Background: a robot's upper arm is a carbon tube, and two thin rods hang from balls at its outer end. This part closes the tube and carries both balls.

Requirements, from the part's shoulder (z = 0, outward) and the tube's axis:
- Tube Ø50 outside, Ø46 inside, glued. It ends 0.5 mm short of the shoulder, and glue fills the gap. A 3.1 mm notch in its end, on the underside, shows which way round the part goes; a jig that holds both balls sets length and angle while the glue cures.
- Ball centres at z = 9, 17 mm below the axis, 107 mm apart on a line square to the tube.
- Each ball sits on a given stud: collar Ø13, seat 22.5 mm from the ball's centre, ground pilot Ø6.98 x 2.5, M6 thread ending 12.5 mm behind the seat.
- The ball line must be true to a few hundredths of a millimetre.
- Load per ball: 320 N peak across the stud, reversing, and 80 N steady along it.
- It swings at up to 580°/s, so every gram counts.
- 450 a year.

Two studs of 22.5 mm leave 107 - 45 = 62 mm between their seats, so a 62 x 16 mm bar across the tube's end, below its axis, carries them. Its sides rise in tangents to the tube's round, and load passes to the whole rim.

The spigot is turned first, Ø45.8 x 40 for a 0.1 mm glue line, and bored out to Ø40. Bar and end are then milled. The front is 17 mm thick at the bar, where the studs need it, and slopes back to 2 mm at the crown, because mass out here costs the most torque.

Both stud seats are faced, bored and reamed in one clamping, with the part turned half round on the machine's table, which keeps them in line. The faces count too: one that is 0.03 mm out of square over the collar's 13 mm throws its ball off by 0.03 x 22.5 / 13 = 0.05 mm. Each has a reamed Ø7 pilot bore 3.5 mm deep, so the pilot and not the thread centres the ball, then M6 to 14 mm. 7075 gives these short threads strength under reversing load.

A Ø3 pin hole on the underside, 3.5 mm behind the shoulder and so 3 mm inside the tube's end, meets the notch and keeps the part from being glued in turned. The pin has 0.1 mm of play there, 24 mm from the axis, which makes 0.1 x 107 / 24 = 0.45 mm over the two balls. So the bonding jig, and not the pin, keeps the balls level while the glue cures.

CAD program (build123d, mm):

```python
"""Elbow. Z along the tube, from the shoulder, 0.5 beyond the tube's end; X along the line of the balls."""

import math
from build123d import *

ARM_LENGTH, ELBOW_DROP = 315, 17  # the balls, along the tube and under its axis
LEAD_IN = 0.5
PITCH = {3: 0.5, 4: 0.7, 5: 0.8, 6: 1, 10: 1.5, 12: 1.75}
CORE = {3: 2.5, 4: 3.3, 5: 4.2, 6: 5, 10: 8.5, 12: 10.2}
TUBE_D, TUBE_WALL, TUBE_START, TUBE_END = 50, 2, 85, 306
BOND = 0.1
PIN_D = 3
PIN_LENGTH = 6
PIN_AT = 3.5
SPIGOT_D, SPIGOT_BORE, SPIGOT_LENGTH = TUBE_D - 2 * TUBE_WALL - 2 * BOND, 40, 40
BAR_LENGTH, BAR_H = 62, 16
ELBOW_NOSE, ELBOW_CROWN, ELBOW_CHIN, ELBOW_FLOOR = 17, 2, 3, 2
STUD_TAPPED = 14
STUD_PILOT = (7, 2.5)


def polar(r, angle):
    return r * math.cos(math.radians(angle)), r * math.sin(math.radians(angle))


def tan(angle):
    return math.tan(math.radians(angle))


def tangent_angle(r, point):
    """Where the line from the point touches a circle about the origin, counter-clockwise of the point."""
    return math.degrees(math.atan2(point[1], point[0]) + math.acos(r / math.hypot(*point)))


def outline(plane, *points):
    with BuildSketch(plane) as sketch:
        Polygon(*points, align=None)
    return sketch.sketch


def half_section(*points):
    """Radius and height, to be revolved about Z."""
    return outline(Plane.XZ, *points)


def drill_depth(d, depth):
    """The full diameter of a tapping drill goes two pitches past the thread."""
    return depth + 2 * PITCH[d]


def tapped(d, depth):
    """The room of a blind tapped hole, from z = 0 down."""
    core, deep = CORE[d] / 2, drill_depth(d, depth)
    with BuildPart() as hole:
        revolve(half_section((0, 0), (d / 2, 0), (d / 2, -depth), (core, -depth), (core, -deep), (0, -deep - core / tan(70))), Axis.Z)
    return hole.part


def facing(at, way):
    return Plane(origin=at, z_dir=way).location


HUB_PIN, ELBOW_PIN = [facing((x, BOND - TUBE_D / 2, z), (0, -1, 0)) for x, z in ((TUBE_START + PIN_AT, 0), (0, -PIN_AT))]  # under the arm


def stud_seat():
    """The room of a ball stud's reamed pilot and its thread, from z = 0 down."""
    r, depth = STUD_PILOT[0] / 2, STUD_PILOT[1] + 1
    with BuildPart() as seat:
        add(tapped(6, STUD_TAPPED))
        revolve(half_section((0, 0), (r + LEAD_IN, 0), (r, -LEAD_IN), (r, -depth), (0, -depth - r / tan(59))), Axis.Z)
    return seat.part


ELBOW_BALL = (0, -ELBOW_DROP, ARM_LENGTH - TUBE_END)
BAR_TOP, BAR_BOTTOM = BAR_H / 2 - ELBOW_DROP, -BAR_H / 2 - ELBOW_DROP
ELBOW_SLOPE = math.degrees(math.atan2(ELBOW_NOSE - ELBOW_CROWN, TUBE_D / 2 - BAR_TOP + 2))


def elbow_outline():
    x, y = polar(TUBE_D / 2, tangent_angle(TUBE_D / 2, (BAR_LENGTH / 2, BAR_TOP)))
    with BuildSketch() as sketch:
        with BuildLine():
            Polyline((-x, y), (-BAR_LENGTH / 2, BAR_TOP), (-BAR_LENGTH / 2, BAR_BOTTOM), (BAR_LENGTH / 2, BAR_BOTTOM), (BAR_LENGTH / 2, BAR_TOP), (x, y))
            ThreePointArc((x, y), (0, TUBE_D / 2), (-x, y))
        make_face()
    return sketch.sketch


spigot, bore, crown = SPIGOT_D / 2, SPIGOT_BORE / 2, TUBE_D / 2
with BuildPart() as elbow:
    extrude(elbow_outline(), ELBOW_NOSE)
    chamfer(elbow.edges().group_by(Axis.Z)[-1].sort_by(Axis.Y)[0], ELBOW_CHIN)
    extrude(outline(Plane.YZ, (BAR_TOP - 2, ELBOW_NOSE), (crown + 1, ELBOW_CROWN - tan(ELBOW_SLOPE)), (crown + 1, ELBOW_NOSE)), BAR_LENGTH, both=True, mode=Mode.SUBTRACT)
    revolve(half_section((0, 0), (spigot, 0), (spigot, 1 - SPIGOT_LENGTH), (spigot - 1, -SPIGOT_LENGTH), (bore, -SPIGOT_LENGTH), (bore, -ELBOW_FLOOR), (0, -ELBOW_FLOOR)), Axis.Z)
    with Locations(*[facing((i * BAR_LENGTH / 2, *ELBOW_BALL[1:]), (i, 0, 0)) for i in (1, -1)]):
        add(stud_seat(), mode=Mode.SUBTRACT)
    with Locations(ELBOW_PIN):
        Hole(PIN_D / 2, PIN_LENGTH)

result = elbow.part
```
